This piece runs along a router's gantry and carries the vertical axis on its front.

Positions x/z in mm: x from the vertical screw, z above the bench.
- Behind: four guide blocks 45 x 45 at ±53/330 and ±53/460, M5 on 30 x 32; nut housing at 0/388, M5 on 24 x 40.
- In front: two rails 315 long, from z 288, feet 40 wide at x ±53, M5 at x ±38 and ±68, z 370.5 and 520.5; screw bearing, M6 at ±23/298 and ±23/311.
- Motor bracket behind, M5 at ±19/636 and ±19/656; its bend begins at z 675. Cable bracket behind, M5 at -68/630 and -48/630.
- Stops: M5 at -21/562 and -3/562, M8 at 0/342.5. Sensor M12 x 1 at 13/552.

Loads: 200 N at a tool as low as z 138; 2,030 N on the screw bearing. Width available: 170. 120 a year.

Two axes meet back to back here, so a flat plate with threads for one side and clearance holes for the other is the shortest link. It is S235, 6 mm thick, laser cut, drilled, tapped and powder coated.

The front rails' feet lie over the screws of the rear blocks. Those screws are therefore countersunk flush; proud heads would lift the rails. An M5 thread gets about seven turns in 6 mm.

The width of 154 mm covers the blocks, whose outer edges are at 75.5 mm from the middle, with 1.5 mm to spare on each side. The lower edge is level with the rails' lower ends, at z 288.

The main plate ends at z 644. Only a 58 mm wide tab goes on to z 674 for the motor bracket, stopping 1 mm short of the bracket's bend so that the two faces bed flat.

The model, in CadQuery:

```python
"""Carriage plate, drawn lying flat: x is the brief's x, y is its height z above the bench, and the top face, at z = 6, is the front."""

import math
import cadquery as cq

SIDES = (-1, 1)


def grid(x, y, along_x, along_y):
    """The four corners of a hole pattern about x, y."""
    return [(x + i * along_x / 2, y + k * along_y / 2) for i in SIDES for k in SIDES]


FOOT_HOLES = 30
RAIL_PITCH = 150
BLOCK_ALONG = 30
BLOCK_ACROSS = 32
NUT_FLANGE_T = 10
SENSOR_D = 12
PLATE = 6
BEAM = 60
TAB_W = 58
X_RAIL_Z = (330, 460)
X_SCREW_Z = 388
GANTRY_TOP = X_RAIL_Z[1] + BEAM / 2
CARRIAGE_X = -130
CARRIAGE_W, CARRIAGE_LOW, CARRIAGE_TOP, CARRIAGE_TAB = 154, 288, 644, 674
X_BLOCKS = (-53, 53)
Z_RAIL_L, Z_RAILS = 315, (-53, 53)
Z_RAIL_MID = CARRIAGE_LOW + Z_RAIL_L / 2
Z_SUPPORT_Z = 292
SHELF_BOLTS = grid(0, 646, 38, 20)
Z_BLOCKS = (481, 571)
Z_NUT = sum(Z_BLOCKS) / 2
Z_RANGE = (-144, 6)  # the vertical axis's travel, down and up from where Z_BLOCKS and Z_NUT are given
HOUSING_L = 40
HOUSING_ACROSS = 40
HOUSING_ALONG = 24
Z_STOP_H = 14
Z_STOP_X = -12
Z_STOP_GAP = 3
Z_STOP_AT, Z_STOP_BOLTS = Z_NUT + HOUSING_L / 2 + Z_RANGE[1] + Z_STOP_GAP, [(s * 9, Z_STOP_H / 2) for s in SIDES]
Z_SENSOR = (13, Z_NUT + HOUSING_L / 2 + Z_RANGE[1])
Z_LOW_STOP = (0, Z_NUT - HOUSING_L / 2 - NUT_FLANGE_T + Z_RANGE[0] - Z_STOP_GAP - 6.5)  # the head of an M8 screw meets the nut's flange
SUPPORT_L = 25
SUPPORT_ACROSS = 46
SUPPORT_ALONG = 13
SUPPORT_FEET = grid(0, SUPPORT_L / 2, SUPPORT_ACROSS, SUPPORT_ALONG)
LINK = 28
LINK_H = 20
LOWER_LINKS, BEND_LINKS, UPPER_LINKS = 10, 9, 13
LINKS = LOWER_LINKS + BEND_LINKS + UPPER_LINKS
END_HOLE = 32
END_DROP = LINK_H / 2 + 0.2
CHAIN_X = -72
CHAIN_Z = GANTRY_TOP + END_DROP


def chain_bends(start=LOWER_LINKS, turn=180 / BEND_LINKS):
    """The angle at each pin, with the loop beginning so many links from the fixed end."""
    return [turn * max(0, min(k + 0.5, start + BEND_LINKS) - max(k - 0.5, start)) for k in range(LINKS)]


def chain_pins(bends):
    """x and z of each pin, from the fixed end on."""
    pins, heading = [(CHAIN_X, CHAIN_Z)], 0
    for bend in bends:
        heading += math.radians(bend)
        pins.append((pins[-1][0] + LINK * math.cos(heading), pins[-1][1] + LINK * math.sin(heading)))
    return pins


PINS = chain_pins(chain_bends())
ARM_X = PINS[-1][0] - END_HOLE - CARRIAGE_X
ARM_BOLTS = [(ARM_X + s * 10, 630) for s in SIDES]
X_BLOCK_BOLTS = [p for x in X_BLOCKS for z in X_RAIL_Z for p in grid(x, z, BLOCK_ALONG, BLOCK_ACROSS)]
X_NUT_BOLTS = grid(0, X_SCREW_Z, HOUSING_ALONG, HOUSING_ACROSS)
CARRIAGE_HOLES = [
    (5.5, "sink", X_BLOCK_BOLTS + X_NUT_BOLTS), (5.5, "drill", SHELF_BOLTS + ARM_BOLTS),
    (5, "tap", [p for x in Z_RAILS for p in grid(x, Z_RAIL_MID, FOOT_HOLES, RAIL_PITCH)] + [(Z_STOP_X + x, Z_STOP_AT + z) for x, z in Z_STOP_BOLTS]),
    (6, "tap", [(x, Z_SUPPORT_Z + z) for x, z in SUPPORT_FEET]), (SENSOR_D, "tap", [Z_SENSOR]), (8, "tap", [Z_LOW_STOP])]
SINK_D = 11.2  # ISO 10642 M5


def pierce(piece, table):
    """The holes of a table, down from the top face."""
    for size, kind, spots in table:
        top = piece.faces(">Z").workplane(origin=(0, 0, 0)).pushPoints(spots)
        if kind == "sink":
            piece = top.cskHole(size, SINK_D, 90)
        else:
            piece = top.hole(size)
    return piece


def plate(points, holes, radius=3, thickness=PLATE):
    piece = cq.Workplane("XY").polyline(points).close().extrude(thickness).edges("|Z").fillet(radius)
    return pierce(piece, holes)


right = [(CARRIAGE_W / 2, CARRIAGE_LOW), (CARRIAGE_W / 2, CARRIAGE_TOP), (TAB_W / 2, CARRIAGE_TOP), (TAB_W / 2, CARRIAGE_TAB)]

result = plate(right + [(-x, z) for x, z in reversed(right)], CARRIAGE_HOLES)
```
